This is one of the two side rails of a short belt conveyor for 20 kg cartons. It holds one end of both drums. Take the driven drum's axle as datum, x toward the other drum, z up.

- Driven drum: an M8 screw into the axle's end at the datum, and an M5 screw at x 14 that keeps the axle from turning.
- Idler drum: an M8 screw at x 855, free to move from 851 to 867 to tension the belt. A tensioning bolt lies outside the rail's web and is drawn from a 5 mm plate that is welded across the rail's far end, at x 915.
- A 3 mm side guide lies along the inner face, on 1 mm shims, with M8 screws at x 270 and 570, z -2.
- Two legs with 80 x 50 mm caps support it at x 160 and 810, z -47.
- An end stop closes the conveyor at x -47.
- Cartons pass above z 43.
- The drum pulls with up to 300 N; people will lean on the rail.

120 a year.

The rail has to be a flat web for the drums and guide, with some depth to bear on the legs and resist leaning. A channel folded from one 3 mm sheet of S235 gives both. It is 962 mm long, 80 high and 32 wide.

One laser program cuts all the holes, so drum spacing and guide position do not depend on marking out. The M8 holes are 9 mm and the anti-turn hole 5.5. The idler's slot is 9 mm wide between centres at 851 and 867, its whole travel.

The flanges point outward. The inner face stays flat for the guide, and the tensioning bolt and screw heads lie sheltered between the flanges. The lower flange rests on the leg caps and is welded there. The upper one ends at z 33, 10 mm below the cartons.

With 1 kN pressing down on it midway between the legs, the bending stress is under 20 MPa.

The part in OpenSCAD (millimetres):

```openscad
// Near channel.

$fn = 96;

eps = 0.01;

CLEAR_5 = 5.5;
CLEAR_8 = 9;

BELT_Z = 745;
BELT_T = 3;
DRUM_D = 80;
DRUMS = [1130, 1985];
DRUM_Z = BELT_Z - BELT_T - DRUM_D / 2;
STOP_X = 1080;
CHANNEL_X1 = 2045;
CHANNEL_Z0 = 655;
CHANNEL_H = 80;
CHANNEL_W = 32;
PLATE = 3;
GUIDE_SCREWS = [[1400, 700], [1700, 700]];
AXLE_OFF = 14;
DRUM_LEAD = [DRUMS[0] + AXLE_OFF, DRUM_Z];
TAKE_UP = [-4, 12];

// From a bend's outside corner to where its radius, one thickness inside, begins.
setback = 2 * PLATE;

CHANNEL_Z = CHANNEL_Z0 + CHANNEL_H / 2;

// y in the piece from the height above the floor.
function height(z) = z - CHANNEL_Z;

// A hole through the web, at x and a height above the floor.
module web_hole(d, at) {
    translate([at[0], height(at[1]), -eps])
        cylinder(d = d, h = PLATE + 2 * eps);
}

// Through the web: the guide's screws, the driven drum's axle screw and anti-turn hole, and the idler's slot.
module frame_holes() {
    for (p = concat(GUIDE_SCREWS, [[DRUMS[0], DRUM_Z]]))
        web_hole(CLEAR_8, p);
    web_hole(CLEAR_5, DRUM_LEAD);
    hull()
        for (x = TAKE_UP)
            web_hole(CLEAR_8, [DRUMS[1] + x, DRUM_Z]);
}

// The section out to radius r round the bends' centres, open corners at the top.
module trough(r, top) {
    half = CHANNEL_H / 2 - setback;
    hull() {
        for (y = [-half, half])
            translate([y, setback])
                circle(r);
        translate([-half - r, setback])
            square([2 * (half + r), top - setback]);
    }
}

// Lies on its web's outer face, flanges up; y from the middle of its height.
// The driven drum's axle is at x 1130, y 7, and y points up, as the brief's z does.
module channel() {
    ends = [STOP_X + PLATE, CHANNEL_X1];
    difference() {
        translate([ends[0], 0, 0])
            rotate([90, 0, 90])
                linear_extrude(ends[1] - ends[0])
                    difference() {
                        trough(2 * PLATE, CHANNEL_W);
                        trough(PLATE, CHANNEL_W + eps);
                    }
        frame_holes();
    }
}

channel();
```
